Design the magnet of a hybrid stepper motor. It lies between two toothed steel cores and makes one north and the other south.

- Cores: 22.86 mm across the finished teeth, with grooves 0.5 mm deep, each 7.7 mm thick. The teeth are ground after the magnet is bonded in, and the wheel must not touch it.
- Cores and magnet together fit within 16.8 mm.
- Shaft: non-magnetic, Ø5.2 mm at the magnet. On the way there the magnet passes a knurl of up to 5.28 mm.
- The second core is pressed up against it.
- It works next to windings that may reach 100 °C, in a strong opposing field.
- The motor can be magnetised after assembly.
- 500,000 a year.

Only 1.4 mm is left between the cores, so the magnet has to be strong for its thickness. Sintered neodymium is, and a high-temperature grade, N42H, suits the heat beside the windings.

The material is brittle, so the shape is a plain ring that is only ever squeezed. It is 1.3 mm thick, with both faces ground so that the cores bear evenly. The 5.5 mm bore clears the knurl by at least 0.11 mm a side, and the shaft never loads it.

More face area gives more flux, so the ring is 22 mm across. That is 0.43 mm below the finished tooth tips, out of the grinding wheel's reach.

It is pressed and sintered to shape, then nickel-plated because bare neodymium rusts. It goes in unmagnetised, which keeps grinding dust from clinging to it.

The model, in OpenSCAD:

```openscad
// Magnet.

$fn = 96;

eps = 0.01;

magnet_d = 22;  // grade N42H
magnet_bore = 5.5;
magnet_t = 1.3;

difference() {
    cylinder(d = magnet_d, h = magnet_t);
    translate([0, 0, -eps])
        cylinder(d = magnet_bore, h = magnet_t + 2 * eps);
}
```
